Two-pole terminal housing for a transformer's 230 V output. Datum: top front edge of the coil's rail, midway between poles at ±3.75 mm.

- Rail: bar 2.4 mm thick, 10 mm high; behind it a 6.3 x 2.8 mm pocket per pole; between poles a dovetail groove, neck 2.0, depth 1.5 mm, 30° flanks. Fitted from above.
- Clamp cage, 8.2 mm forward: 6.0 x 5.7 mm, rises to height 6.8. Open, it receives wire through 4.0 x 3.6 mm centred at height -2.3.
- M3 screw on the same axis: domed head 5.6 mm, top at 9.4; it leaves its thread 2.25 mm higher and must stay captive.
- Current bar, 3 mm forward: 3.5 mm wide, with wings 5.9 x 1.5 mm from -9.4 to -3. Its upper arm runs forward into the cage, top at height 1; below the wings a tag 1.8 mm wide leaves the housing and runs forward at -14.5 to a solder eye. Probed from above.
- One solder cover per pole, pushed on from the front, hangs in front below -7.6, its 0.9 mm front wall 16.8 mm forward; inside width 5.4 mm. At its top edge a tenon, 3.0 mm wide and 1.0 mm high, reaches back to 14.05 mm forward; barbs inside the cover snap behind its keeper.
- Marker: 15 x 4.4 mm, on top.
- V0. 10,000 yearly.

Bar, cage and screw all enter from below, so the pockets open downward and the mould needs only one slide, for the wire funnels. PA6 V0 is flame retardant and tough enough for snap hooks.

Each hook's tongue catches under the rail's bar. It bends about 0.7 mm over 10.2 mm, a strain near 1.4%. One dovetail between the poles stops tipping and shifting.

The well guides the cage and keeps it from turning. The wire funnel narrows to 3.6 x 3.2 mm, 0.2 mm inside the open cage all round, so no edge catches a strand. The driver hole is 5 mm: the head's dome enters, its rim cannot, and with the roof at 11.4 mm the thread runs out first. A 5 x 3 mm opening leads a probe to the bar.

Grooves take the bar's wings; a hot fork then upsets plastic beneath them. A slotted keeper under each funnel holds the solder cover. The marker's seat slopes 10° forward.

CAD program (CadQuery, mm):

```python
"""Output housing."""

from math import hypot, radians, sqrt, tan
import cadquery as cq

DRAFT, BLEND = 0.5, 0.6
LEAN = tan(radians(DRAFT))
PITCH = 7.5
RAIL_H = 10
RAIL_T = 2.4
DOVETAIL_NECK = 1.8
DOVETAIL_D = 1.4
DOVETAIL_FLANK = 30
DOVETAIL_NOSE = 1.5
OUT_POLES = 2
BLOCK_D, BLOCK_TOP, BLOCK_FOOT, BLOCK_KNEE, BLOCK_END, BLOCK_STEP = 15.3, 15, -13, 6, 0.55, 0.45
APRON_D = 16.8
APRON_TOP = -7.6
APRON_T = 0.9
RIB_TOP = 3.8
KEEPER_W = 5.3
KEEPER_T = 2.8
KEEPER_FOOT = -11
APRON_PLAY = 0.1
TENON_W, TENON_L, TENON_T = 3, 2.3, 1
BROW_D, BROW_Z, BROW_R = 16.3, 12, 0.8  # the lip in front of the marker
MOUTH_W, MOUTH_LOW, MOUTH_HIGH = 5.8, -7.1, 4.7  # wire funnel
THROAT_W, THROAT_H, THROAT_D, THROAT_Z = 3.6, 3.2, 11.2, -2.3  # 0.2 inside the open clamp all round, so no edge stops the wire
SCREW_D, DRIVER_HOLE, PROBE_D, PROBE_W, PROBE_L = 8.2, 5, 3, 5, 3  # the two openings on top
SEAM, GROOVE_D, GROOVE_W, GROOVE_DEPTH, PIP, PIP_Z = 0.4, 9.3, 1.4, 0.6, 1.6, 6.5
HOOK_W, HOOK_D, HOOK_H, HOOK_R, HOOK_WINDOW = 4.6, 4, 4.2, 1.5, 2.6
FIN_W, FIN_D, FIN_H = 0.9, 3, 3.8  # between the hooks
TONGUE_L, TONGUE_TIP, HOOK_PLAY, CATCH, CATCH_W = 12.5, 1, 0.2, 0.9, 2.3
WELL_W, WELL_L, WELL_TOP, HEAD_ROOM, NECK_W, PROBE_Z, SHOULDER_Z = 6.6, 6.35, 8, 5.9, 4, -1, -3
ROOF_Z = 11.4  # a screw that is opened too far runs out of its thread before its head jams here; only the dome enters the driver hole
CORING_W, CORING_L, CORING_Z = 6, 2, 5
KEEPER_D = APRON_D - APRON_T - KEEPER_T
MARKER_D = 10.9
MARKER_W = 4.4
MARKER_TILT = 10
BAR_T = 1.5
BAR_TOP = 1
WING_W, WING_FOOT, WING_PLAY, STAKE_T, STAKE_REACH = 5.9, -9.4, 0.3, 1.8, 1.3
TAG_W = 1.8  # leaves 5.7 of air between poles; the creepage from wing to wing is over 7


def both_sides(half):
    """An outline that is symmetric about its upright axis."""
    return [*half, *[(-u, v) for u, v in reversed(half) if u]]


def row(count):
    """The x positions of a centred row at the pitch of the poles."""
    return [(i - (count - 1) / 2) * PITCH for i in range(count)]


def side_profile(points, width):
    """A side view, given as (y, z) points, extruded to a width centred on x = 0."""
    return cq.Workplane("YZ", origin=(-width / 2, 0, 0)).polyline(points).close().extrude(width)


def drafted_box(y, wide, long, start, end, corner=0):
    """A box that narrows by the draft from the height start to the height end."""
    plan = cq.Sketch().rect(wide, long)
    if corner:
        plan = plan.vertices().fillet(corner).reset()
    plane = cq.Plane(origin=(0, y, start), xDir=(1, 0, 0), normal=(0, 0, 1 if end > start else -1))
    return cq.Workplane(plane).placeSketch(plan).extrude(abs(end - start), taper=DRAFT)


def dovetail():
    """Stands between two poles and slides down a groove in the rail, so that the block neither tips nor shifts"""
    flank = tan(radians(DOVETAIL_FLANK))
    sections = []
    for z, less in ((0, 0), (-RAIL_H, RAIL_H * LEAN), (-RAIL_H - DOVETAIL_NOSE, DOVETAIL_NOSE / 4)):
        outline = both_sides([(DOVETAIL_NECK / 2 - less * hypot(1, flank) + y * flank, y)
                              for y in (-SEAM, DOVETAIL_D - less)])
        sections.append(cq.Wire.makePolygon([cq.Vector(x, y, z) for x, y in outline], close=True))
    return cq.Workplane(obj=cq.Solid.makeLoft(sections, True))


def pole_hook():
    """Hangs on the rail's bar; its tongue springs back and catches under the bar."""
    inside = RAIL_T + HOOK_PLAY
    tip, under = inside + TONGUE_L * LEAN, -RAIL_H - HOOK_PLAY
    hook = side_profile(
        [(-SEAM, 0), (inside, 0), (tip, -TONGUE_L), (tip + TONGUE_TIP, -TONGUE_L), (HOOK_D, 0),
         (HOOK_D - HOOK_H * LEAN, HOOK_H), (-SEAM, HOOK_H)], HOOK_W
    ).edges("|X and >(0,1,1)").fillet(HOOK_R)
    front = (
        cq.Workplane("XZ", origin=(0, HOOK_D, 0))
        .polyline(both_sides([(HOOK_W / 2 - abs(z) * LEAN, z) for z in (-TONGUE_L, 0, HOOK_H)]))
        .close()
        .extrude(2 * HOOK_D)
    )
    catch = side_profile([(tip, -TONGUE_L), (tip + TONGUE_TIP / 2, under), (tip - CATCH, under)], CATCH_W)
    return hook.intersect(front).union(catch)


def apron_keeper():
    """A short block under each funnel, well above the solder eye: the apron stops on its front and snaps behind it."""
    return drafted_box(-KEEPER_D - KEEPER_T / 2, KEEPER_W, KEEPER_T, APRON_TOP, KEEPER_FOOT)


def apron_tenon(play=0):
    """The apron hangs by this in its keeper."""
    return cq.Workplane("XY", origin=(0, APRON_T / 2 - APRON_D, APRON_TOP - TENON_T - play)).box(
        TENON_W + 2 * play, TENON_L + 2 * play, TENON_T + play, centered=(True, False, False)
    )


def upper_hollows():
    """What is open to the top of one pole."""
    return (
        cq.Workplane("XY", origin=(0, -SCREW_D, BLOCK_TOP))
        .circle(DRIVER_HOLE / 2)  # smaller than the head, so the screw is captive
        .extrude(ROOF_Z - BLOCK_TOP, taper=2 * DRAFT)
        .union(drafted_box(-PROBE_D, PROBE_W, PROBE_L, BLOCK_TOP, PROBE_Z, BLEND))  # a test probe reaches the bar here
        .union(drafted_box(-MARKER_D - MARKER_W / 2, CORING_W, CORING_L, BLOCK_TOP, CORING_Z, BLEND))  # under the marker
        .union(drafted_box(RAIL_T - CATCH / 2, HOOK_WINDOW, 2 * CATCH, HOOK_H, -RAIL_H - HOOK_PLAY))  # over the hook's catch
    )


def lower_hollows():
    """What is open to the underside of one pole: bar, cage and screw go in here."""
    head_room = (
        cq.Workplane("XY", origin=(0, -SCREW_D, WELL_TOP))
        .circle(HEAD_ROOM / 2)
        .extrude(ROOF_Z - WELL_TOP, taper=DRAFT)
    )
    return (
        drafted_box(-SCREW_D, WELL_W, WELL_L, BLOCK_FOOT, WELL_TOP)  # guides the cage
        .union(drafted_box(-PROBE_D - BAR_T, NECK_W, 3 * BAR_T + WING_PLAY, BLOCK_FOOT, BAR_TOP + WING_PLAY))  # the bar's leg
        .union(drafted_box(-PROBE_D, WING_W + WING_PLAY, BAR_T + WING_PLAY, BLOCK_FOOT, SHOULDER_Z))  # the bar's wings
        .union(head_room)
    )


def wire_funnel():
    return (
        cq.Workplane("XZ", origin=(0, -APRON_D, (MOUTH_LOW + MOUTH_HIGH) / 2))
        .rect(MOUTH_W, MOUTH_HIGH - MOUTH_LOW)
        .workplane(offset=THROAT_D - APRON_D, origin=(0, 0, THROAT_Z))
        .rect(THROAT_W, THROAT_H)
        .loft(ruled=True)
    )


def moulded_housing(poles):
    end = poles * PITCH / 2 + BLOCK_END
    brow_top = BLOCK_TOP - (BROW_D - MARKER_D) * tan(radians(MARKER_TILT))
    housing = side_profile(
        [(0, 0), (-PIP_Z * LEAN, PIP_Z - BLOCK_STEP), (-BLOCK_STEP, PIP_Z), ((PIP_Z - BLOCK_TOP) * LEAN - BLOCK_STEP, BLOCK_TOP),
         (-MARKER_D, BLOCK_TOP), (-BROW_D, brow_top), (-BROW_D, BROW_Z),
         (-BLOCK_D, BROW_Z), (-BLOCK_D, APRON_TOP), (-BLOCK_KNEE, BLOCK_FOOT), (BLOCK_FOOT * LEAN, BLOCK_FOOT)], 2 * end
    ).edges("|X and <Y").fillet(BROW_R)
    front = (
        cq.Workplane("XZ")
        .polyline(both_sides([(end - abs(z) * LEAN, z) for z in (BLOCK_FOOT, 0, BLOCK_TOP)]))
        .close()
        .extrude(APRON_D)
    )
    housing = housing.intersect(front)

    # what the funnels leave of this stands between them as ribs
    housing = housing.union(side_profile(
        [(-APRON_D, APRON_TOP), (-BLOCK_D, APRON_TOP), (-BLOCK_D, RIB_TOP), (-APRON_D, RIB_TOP - BROW_R)], poles * PITCH))

    for y, low, high in ((-APRON_D, APRON_TOP, RIB_TOP), (-BLOCK_D, RIB_TOP, BROW_Z), (-BLOCK_STEP, PIP_Z, BLOCK_TOP)):
        for x in row(poles - 1):  # seams between the poles
            housing = housing.cut(
                cq.Workplane("XY", origin=(x, y, low)).polygon(4, SEAM * sqrt(2)).extrude(high - low))

    pip = drafted_box(0, PIP, PIP, 0, PIP_Z)  # the pips between the hooks run down to the parting
    fin = drafted_box(FIN_D / 2, FIN_W, FIN_D, 0, FIN_H)
    key = dovetail()
    for x in row(poles - 1):
        for part in (pip, fin, key):
            housing = housing.union(part.translate((x, 0, 0)))

    for x in (-end, end):
        housing = housing.cut(
            cq.Workplane("XY", origin=(x, -GROOVE_D, BLOCK_TOP))
            .rect(2 * GROOVE_DEPTH, GROOVE_W)
            .extrude(-BLOCK_TOP, taper=DRAFT)
        )

    solids = (pole_hook(), apron_keeper())
    hollows = (upper_hollows(), lower_hollows(), wire_funnel(), apron_tenon(APRON_PLAY))
    for x in row(poles):
        for part in solids:
            housing = housing.union(part.translate((x, 0, 0)))
        for hollow in hollows:
            housing = housing.cut(hollow.translate((x, 0, 0)))
    return housing


poles = OUT_POLES

groove = BAR_T + WING_PLAY
housing = moulded_housing(poles)

# Staking, done once the bars are in: a stop under each bar's wings, and the recess that the hot fork leaves below it.
# The mould is cut to moulded_housing, without these
standing = (True, False, False)
foot = cq.Workplane("XY", origin=(0, -PROBE_D - groove / 2, WING_FOOT - STAKE_T))
stop = foot.box(WING_W + WING_PLAY, groove, STAKE_T, centered=standing).cut(
    foot.box(TAG_W, groove - WING_PLAY / 2, STAKE_T, centered=standing))

foot = cq.Workplane("XY", origin=(0, -PROBE_D, BLOCK_FOOT))
recess = foot.box(WING_W + WING_PLAY, groove + 2 * STAKE_REACH, STAKE_T, centered=(True, True, False)).cut(
    foot.box(TAG_W + WING_PLAY, groove + 2 * STAKE_REACH, STAKE_T, centered=(True, True, False)))

for x in row(poles):
    housing = housing.union(stop.translate((x, 0, 0))).cut(recess.translate((x, 0, 0)))

result = housing
```
